A lamp and a temperature probe hang on the outside of a robot's 1.2 mm steel side wall, close to the nose. The wall alone is too thin to hold them, so it needs backing inside.

- Three M5 screws come through the wall from outside. Measured rearward from the inner face of the nose sheet, and up from the floor, they lie at 15.8 / 169, 31.8 / 169 and 72.8 / 162 mm.
- Nobody can hold a nut inside once the hull is closed.
- A cable gland's nut, 21 mm across its corners, sits on the wall at 78.8 / 190.
- The probe can be knocked with 100 N, 124 mm out from the wall: 12.4 N m.
- The hull is welded and painted as one.
- 60 a year, half of them for each side.

A 12.4 N m knock would flex a 1.2 mm wall round its screws. A 3 mm plate of S235 welded behind it is (3 / 1.2)³, or about 16 times, as stiff in bending as the wall.

The plate is a flat laser-cut blank, 81.8 x 31 mm, the same for both sides. Its three 6.4 mm holes take press-in M5 nuts, so the screws need no hand inside. The top edge lies at 179, just under the lowest corner of the gland's nut at about 179.6.

The front edge is square and butts on the nose sheet. The plate is welded to the wall before the wall meets that sheet, so it is set with its front edge 1.2 mm behind the wall's, and held by M5 screws centred in the wall's 6.6 mm holes. The two rear corners are rounded to 8 mm. It is coated with the hull.

The part in build123d (millimetres):

```python
"""Nose pad. y runs rearward from the robot's drive axles, so the nose sheet's inner face lies at y = -229.8; z runs up from the floor."""

from build123d import *

SIDES = (-1, 1)  # front and rear screw of the lamp bracket
CLINCH = {3: (4.2, 6.3, 1.5), 4: (5.4, 7.9, 2), 5: (6.4, 8.7, 2)}  # shank, body, height
SHEET = 1.2
NOSE_Y = -231
PAD_T = 3
NOSE_PAD_REAR, NOSE_PAD_Z = -148, (148, 179)
BRACKET_Y = -206
BRACKET_Z = 152
BRACKET_H = 26
BRACKET_SCREWS = 16
STALK_Y = -177
STALK_Z = 162
STALK_SCREW_Y = STALK_Y + 20


def outline(points):
    """The face inside points (u, v) or (u, v, corner radius)."""
    with BuildSketch() as s:
        Polygon(*[p[:2] for p in points], align=None)
        for p in points:
            if len(p) > 2:
                fillet(s.vertices().sort_by_distance((p[0], p[1], 0))[0], p[2])
    return s.sketch


BRACKET_HOLES = [(BRACKET_Y + k * BRACKET_SCREWS / 2, BRACKET_Z + BRACKET_H - 9) for k in SIDES]
STALK_HOLES = [*BRACKET_HOLES, (STALK_SCREW_Y, STALK_Z)]

front, (low, high) = NOSE_Y + SHEET, NOSE_PAD_Z
with BuildPart() as p:
    with BuildSketch(Plane.YZ):
        add(outline([(front, low), (NOSE_PAD_REAR, low, 8), (NOSE_PAD_REAR, high, 8), (front, high)]))
        with Locations(*STALK_HOLES):
            Circle(CLINCH[5][0] / 2, mode=Mode.SUBTRACT)
    extrude(amount=PAD_T)

result = p.part
```
